Two 600 kcmil cables, about 23 mm across when bare, leave each 800 A pole of our transfer switch through this lug. It goes under the end of a copper load bar, 52 x 10 mm.

Datum: the centre of four M8 bolts on the bar's underside. They form a 19 mm square and come down through the bar, which ends 18 mm outward.
- A source lug, 38 mm wide, hangs above the middle. Its underside climbs at 45° from 45.5 mm up at 4 mm outward to 58.5 mm at 17 mm, then runs level.
- The earthed steel deck is 25.5 mm below and needs 9.5 mm of air.
- The next load lug is centred 95 mm to the side.
- The cover ends 59 mm outward.

Keep 25.4 mm of air to the other lugs. Cables are tightened from the front with the source lug in place. A sensing lead needs an M4 thread. Indoor use, 2,400 a year.

The height between deck and source lug, less the air to both, can't hold two cables above each other. So two 24 mm bores lie side by side, 28 mm apart. The lug is 68 mm wide, which leaves 27 mm to its neighbour.

Upright clamping screws would stand 14 mm from the middle, hidden under the source lug. The M20 screws therefore each lean 18° outward, and their axes pass its lower edges by 12 mm, enough for a socket extension. The top has facets square to the screws.

This section is constant, so the lug is sawn from an extruded 6061-T6 profile. The palm is then milled to 12 mm and tapped for the four bolts. Across two of them it keeps 43 x 12 = 516 mm², or 1.55 A/mm².

An 8 mm bevel on the inner top edge runs parallel to the source lug's slope, 25.8 mm away. A square edge would leave 20 mm. The lug is tinned.

The model, in OpenSCAD:

```openscad
// Load lug. z = 0 is the palm's underside, 12 below the datum on the bar's underside.
// x = y = 0 is the middle of the four bolts; y runs outward, and z up, toward the switch's front.

$fn = 96;
eps = 0.01;

LUG_W = 38;
LUG_PALM = 38;
LUG_BOLTS = 19;
LUG_BOLT_HOLE = 8;
LOAD_LUG_W = 68;
LOAD_LUG_H = 44;
LOAD_LUG_TO = 53;
LOAD_PALM_W = 59;
LOAD_PALM_T = 12;
LOAD_EDGE = 1;  // rounding of the palm's lower edges
LOAD_BEVEL = 8;  // keeps 25.4 of air to the source lug
LOAD_BORE = 24;  // two cables of 600 kcmil
LOAD_DEEP = 28;
LOAD_PITCH = 28;
LOAD_SCREW = 20;
LOAD_SPLAY = 18;  // the screws' lean
LOAD_SEAT = 27;  // from a bore's axis to its screw's seat
LOAD_BORE_Z = 15.5;
LOAD_SCREW_Y = LOAD_LUG_TO - LOAD_DEEP / 2;
LUG_TAP_DEEP = 7;
LUG_TAP = [LOAD_PALM_W / 2, 20, 6];  // M4 for a sensing lead
M4 = 4;
M4_PITCH = 0.7;

half = LUG_PALM / 2;

// The lug seen from the cable end: a narrow palm, widening to the screws' leaning seats.
module side() {
    lean = tan(LOAD_SPLAY);
    seat_x = LOAD_PITCH / 2 + LOAD_SEAT * sin(LOAD_SPLAY);
    seat_z = LOAD_BORE_Z + LOAD_SEAT * cos(LOAD_SPLAY);
    waist = LOAD_PALM_W / 2;
    wide = LOAD_LUG_W / 2;
    right = concat(
        [for (a = [-90:3.75:0])
            [waist - LOAD_EDGE + LOAD_EDGE * cos(a), LOAD_EDGE + LOAD_EDGE * sin(a)]],
        [
            [waist, LOAD_BORE_Z],
            [wide, LOAD_BORE_Z + (wide - waist) / lean],
            [wide, seat_z - (wide - seat_x) * lean],
            [seat_x - (LOAD_LUG_H - seat_z) / lean, LOAD_LUG_H]
        ]
    );
    left = [for (i = [len(right) - 1:-1:0]) [-right[i][0], right[i][1]]];
    polygon(concat(right, left));
}

// The room over the palm, with a bevel at the top of the step.
module step() {
    polygon([
        [-half - eps, LOAD_PALM_T],
        [half, LOAD_PALM_T],
        [half, LOAD_LUG_H - LOAD_BEVEL],
        [half + LOAD_BEVEL + eps, LOAD_LUG_H + eps],
        [-half - eps, LOAD_LUG_H + eps]
    ]);
}

// The room of a blind thread under z = 0, with the core hole two pitches deeper.
module tapped(d, pitch, deep) {
    translate([0, 0, -deep])
        cylinder(d = d, h = deep + eps);
    translate([0, 0, -deep - 2 * pitch])
        cylinder(d = d - pitch, h = deep + 2 * pitch + eps);
}

// Its tapped palm lies under the load bar. Two bores side by side, pinched from the front:
// the screws lean apart, so that a socket on an extension passes each side of the source lug.
module load_lug() {
    difference() {
        translate([0, LOAD_LUG_TO, 0])
            rotate([90, 0, 0])
                linear_extrude(LOAD_LUG_TO + half)
                    side();

        rotate([90, 0, 90])
            linear_extrude(LOAD_LUG_W + 2, center = true)
                step();

        for (s = [-1, 1]) {
            // cable bore
            translate([s * LOAD_PITCH / 2, LOAD_LUG_TO + eps, LOAD_BORE_Z])
                rotate([90, 0, 0])
                    cylinder(d = LOAD_BORE, h = LOAD_DEEP + eps);
            // screw
            translate([s * LOAD_PITCH / 2, LOAD_SCREW_Y, LOAD_BORE_Z])
                rotate([0, s * LOAD_SPLAY, 0])
                    cylinder(d = LOAD_SCREW, h = LOAD_SEAT + eps);
        }

        translate(LUG_TAP)
            rotate([0, 90, 0])
                tapped(M4, M4_PITCH, LUG_TAP_DEEP);

        for (i = [-1, 1], j = [-1, 1])
            translate([i * LUG_BOLTS / 2, j * LUG_BOLTS / 2, -1])
                cylinder(d = LUG_BOLT_HOLE, h = LOAD_PALM_T + 2);
    }
}

load_lug();
```
